- Carries a robot's camera head between its pan and tilt servos; one per robot, 100 a year.
- Datum: the pan servo's horn face, z up, x to the right.
- Pan horn: 26 mm in diameter, four M3 threads on a 20 mm circle, 13 mm bore.
- Tilt horn: the same pattern, its face at x = 16, its axis along x at z = 94. The servo's body, 40 mm in diameter, lies from x = −16 to 14 and swings ±40° with the head.
- The head's opening is 54 mm wide.
- The head's camera, 90 mm wide, sits in front of the tilt servo and swings with the head. With the head level its back is at y = −21.5 and its underside at z = 99.5.
- A 3 mm and a 5 mm cable come up through the pan servo and go on into the head.
- Load: a head under 1 kg, and an accidental push of 50 N at the tilt axis.
- It is seen from all sides.

Up to the head this is a round post with cables inside; beyond that it only has to reach one side of the tilt servo. So I turn a 50 mm tube in 6061 and mill away all but an ear at the top. The tube leaves 2 mm on each side of the head's opening.

The 30 mm bore ends at a 5 mm floor, which takes the pan horn's four screws and has a 13 mm hole for the cables. The tube stops at z = 64, 10 mm below the tilt servo's body.

From there an ear 5 mm thick rises to z = 106, its inner face at x = 16 against the tilt horn. It starts outside the bore's 15 mm radius, so it is solid metal. A 50 N sideways push acts 30 mm above its root and gives about 12 MPa. Paint covers the outside.

Both top corners of the ear are rounded to a 5 mm radius, seen along x, to let the camera past. A square front corner would be 19.2 mm ahead of the tilt axis and 12 mm above it, so 22.6 mm away; the camera's lower back edge swings at only 22.2 mm. They would overlap by up to 0.5 mm as the head tilts up through about 14 to 18°. The rounding keeps the corners within 21.1 mm of the axis, and the camera passes them with over 1 mm to spare. With the head tilted fully down, the camera clears the ear's front edge by 0.8 mm.

The part in build123d (millimetres):

```python
"""Neck."""

import math
from build123d import *

TILT_Z = 1597
CLEAR = {1.6: 1.8, 2: 2.4, 2.5: 2.9, 3: 3.4, 4: 4.5, 5: 5.5, 6: 6.6, 8: 9}
COUNTERBORE = {1.6: 3.5, 2: 4.4, 2.5: 5.1, 3: 6.5, 4: 7.8, 5: 9.5, 6: 11, 8: 14.5}
CUT = Mode.SUBTRACT
XY, YZ, XZ = Plane.XY, Plane.YZ, Plane.XZ


def loop(corners):
    """A closed wire through corners (x, y) or (x, y, radius)."""
    points, runs = [Vector(c[0], c[1]) for c in corners], []
    for k, (p, corner) in enumerate(zip(points, corners)):
        radius = corner[2] if len(corner) > 2 else 0
        if not radius:
            runs.append((p,))
            continue
        a, b = (points[k - 1] - p).normalized(), (points[(k + 1) % len(points)] - p).normalized()
        half = math.acos(a.dot(b)) / 2
        reach = radius / math.tan(half)
        runs.append((p + a * reach, p + (a + b).normalized() * (radius / math.sin(half) - radius), p + b * reach))
    edges = []
    for run, following in zip(runs, runs[1:] + runs[:1]):
        if len(run) == 3:
            edges.append(Edge.make_three_point_arc(*run))
        if (following[0] - run[-1]).length > 1e-6:
            edges.append(Edge.make_line(run[-1], following[0]))
    return Wire(edges)


def outline(corners):
    return Face(loop(corners))


def oblong(x0, x1, y0, y1, radius=0):
    return [(x0, y0, radius), (x1, y0, radius), (x1, y1, radius), (x0, y1, radius)]


def polar(radius, angle, at=(0, 0)):
    return at[0] + radius * math.cos(math.radians(angle)), at[1] + radius * math.sin(math.radians(angle))


def bolt_circle(pcd, count, start=None, at=(0, 0)):
    start = 180 / count if start is None else start
    return [polar(pcd / 2, start + k * 360 / count, at) for k in range(count)]


def pad(sketch, start, end, plane=XY, mode=Mode.ADD):
    """Extrudes a face, or a list of corners, between two heights above a plane."""
    face = sketch if not isinstance(sketch, list) else outline(sketch)
    extrude(plane.offset(start) * face, amount=end - start, dir=plane.z_dir, mode=mode)


def pocket(sketch, start, end, plane=XY):
    pad(sketch, start, end, plane, CUT)


def spin(profile, plane=XY, mode=Mode.ADD):
    """Revolves corners (radius, height) about a plane's normal."""
    revolve(plane.location * (XZ * outline(profile)), Axis(plane.origin, plane.z_dir), mode=mode)


def ring(outer, inner, start, end, plane=XY, mode=Mode.ADD):
    spin(oblong(inner / 2, outer / 2, start, end), plane, mode)


def seats(plane, height, spots, side=1):
    """Places on a face at that height, with z out of the metal: along the plane's normal, or against it for side -1."""
    return [plane.location * Pos(x, y, height) * Rot(0 if side > 0 else 180, 0, 0) for x, y in spots]


def drilled(places, *steps):
    """Holes of steps (diameter, depth), or (diameter, depth, diameter at that depth) for a cone."""
    profile, top = [(0, 0)], 0
    for d, depth, *cone in steps:
        for point in ((d / 2, -top), ((cone[0] if cone else d) / 2, -depth)):
            if point != profile[-1]:
                profile.append(point)
        top = depth
    drill = Solid.revolve(XZ * outline(profile + [(0, -top)]), 360, Axis.Z)
    add([drill.moved(p) for p in places], mode=CUT)


def cleared(places, m, depth, counterbore=0):
    drilled(places, *([(COUNTERBORE[m], counterbore)] if counterbore else []), (CLEAR[m], depth))


def around(spots, at):
    return [(at[0] + x, at[1] + y) for x, y in spots]


SERVO_BORE = 13
HORN_SCREWS = bolt_circle(20, 4)
PAN_Z = 1503
NECK_D, NECK_TOP, NECK_BORE, NECK_FLOOR = 50, 1567, 30, 5
EAR_IN, EAR_OUT, EAR_OVER = 16, 21, 12
EAR_HALF, EAR_ROUND, CUTTER_PLAY = 19.2, 5, 0.2  # half the ear's width; its top corners' radius, cut just clear of the top and sides


def ear_seats():
    return seats(YZ, EAR_OUT, around(HORN_SCREWS, (0, TILT_Z - PAN_Z)))


shoulder, top = NECK_TOP - PAN_Z, TILT_Z + EAR_OVER - PAN_Z
with BuildPart() as neck:
    ring(NECK_D, SERVO_BORE, 0, top)
    ring(NECK_BORE, 0, NECK_FLOOR, top, mode=CUT)
    for x0, x1 in ((-NECK_D, EAR_IN), (EAR_OUT, NECK_D)):
        pocket(oblong(x0, x1, -NECK_D, NECK_D), shoulder, top)
    # the ear's top corners are rounded, to let the camera swing past
    side, low, high = EAR_HALF + CUTTER_PLAY, top - 2 * EAR_ROUND, top + CUTTER_PLAY
    pocket([(side, low), (NECK_D, low), (NECK_D, high + 5), (-NECK_D, high + 5), (-NECK_D, low), (-side, low), (-side, high, EAR_ROUND), (side, high, EAR_ROUND)], 0, NECK_D, YZ)
    cleared(seats(XY, NECK_FLOOR, HORN_SCREWS), 3, NECK_FLOOR)
    cleared(ear_seats(), 3, EAR_OUT - EAR_IN)

result = neck.part
```
